A servo motor of 48 N m, with peaks of 124 N m, hangs its shaft down into a greased gear space, and this pinion passes the torque to a wheel of 104 teeth, module 2.5 and 28 mm width, whose axis is 160 mm away. From the motor's flange face downwards, the Ø35 shaft starts at a shoulder at 6 mm and ends at 79 mm, with a 10 mm key and an M12 thread in its end, and the wheel's teeth lie between 50 and 78 mm. Motor and pinion go in together through a Ø114.3 hole, the drive reverses all day, and 400 a year are required.

The distance of 160 mm leaves 24 teeth for the pinion. Its Ø65 tip passes the hole easily.

At the peak a tooth carries 124 / 0.030 = 4.1 kN, about 175 MPa in bending, so I use 42CrMo4, turned and hobbed. The flanks are worse off: they press with 190 × 2.5 × √(4133 / (28 × 60) × 128 / 104) = 830 MPa, and tempered 42CrMo4 endures only about 750 MPa. Left as hobbed, they would pit, so I have the pinion cut from tempered steel and gas-nitrided after hobbing, 0.3 mm deep, which brings the limit to about 1000 MPa. The wheel's flanks bear the same pressure, so I ask its designer for tempered 42CrMo4 and the same nitriding there. The teeth run from 48 to 80 mm and overlap the wheel by 2 mm at each end, which forgives the stack of heights.

A plain Ø52 hub reaches up to the shaft's shoulder. It lies below the root circle of 53.75, so the hob runs out over it. The lower end stands 1 mm past the shaft, so a washer under the M12 screw clamps the pinion and not the shaft.

The bore has 0.02 mm of play and a 10 mm keyway. Nitriding swells each surface by about 0.01 mm, which would use up that play, so both are masked with stop-off paint. Over the keyway's corners 5.5 mm of steel remain under the teeth.

CAD program (FreeCAD, mm):

```python
"""J1 pinion."""

import math
import FreeCAD as App
import Part
from FreeCAD import Vector

CLOSE = 0.02  # play of a keyed hub
EDGE = 0.5  # chamfer on turned edges


def polar(radius, angle, level):
    return Vector(radius * math.cos(math.radians(angle)), radius * math.sin(math.radians(angle)), level)


MODULE, COUNT, BACKLASH = 2.5, 24, 0.08  # tempered 42CrMo4, gas-nitrided 0.3 deep after hobbing, with bore and keyway masked
TIP = MODULE * (COUNT + 2)
HUB = 52
SHAFT, REACH, SHOULDER = 35, 79, 6
KEY = (10, 3.3)  # DIN 6885 key: width, depth in the hub
J1_PINION_BAND = (-REACH - 1, -48)


def turn():
    """The blank as turned, with its bore."""
    start, end = J1_PINION_BAND
    top = -SHOULDER
    outer, hub, bore = TIP / 2, HUB / 2, (SHAFT + CLOSE) / 2
    points = [
        (bore + EDGE, start),
        (outer - EDGE, start),
        (outer, start + EDGE),
        (outer, end - EDGE),
        (outer - EDGE, end),
        (hub, end),
        (hub, top - EDGE),
        (hub - EDGE, top),
        (bore + EDGE, top),
        (bore, top - EDGE),
        (bore, start + EDGE),
    ]
    profile = Part.makePolygon([Vector(r, 0, z) for r, z in points + points[:1]])
    return Part.Face(profile).revolve(Vector(0, 0, 0), Vector(0, 0, 1), 360)


def half_tooth(radius):
    """Half the angle of an involute tooth at a radius, in degrees; pressure angle 20."""
    pitch = MODULE * COUNT / 2
    involute = lambda a: math.tan(a) - a
    pressure = math.acos(min(pitch * math.cos(math.radians(20)) / radius, 1))
    return math.degrees((math.pi * MODULE / 2 - BACKLASH) / (2 * pitch) + involute(math.radians(20)) - involute(pressure))


def tooth_gaps(start, end):
    """Involute gaps, with a tooth on +X."""
    pitch, gap = MODULE * COUNT / 2, 180 / COUNT
    flank = [(r, gap - half_tooth(r)) for r in (pitch - 1.25 * MODULE, pitch, pitch + 1.2 * MODULE)]
    gaps = []
    for k in range(COUNT):
        up, down = ([polar(r, (2 * k + 1) * gap + s * a, start) for r, a in flank] for s in (1, -1))
        wire = Part.Wire([
            Part.Arc(*down).toShape(),
            Part.LineSegment(down[2], up[2]).toShape(),
            Part.Arc(*up[::-1]).toShape(),
            Part.LineSegment(up[0], down[0]).toShape(),
        ])
        gaps.append(Part.Face(wire).extrude(Vector(0, 0, end - start)))
    return gaps


def keyway(shaft, key, start, end):
    return Part.makeBox(shaft / 2 + key[1], key[0], end - start, Vector(0, -key[0] / 2, start))


part = turn()
part = part.cut(tooth_gaps(*J1_PINION_BAND))
part = part.cut(keyway(SHAFT, KEY, J1_PINION_BAND[0], -SHOULDER))

result = part.removeSplitter()
Part.show(result)
```
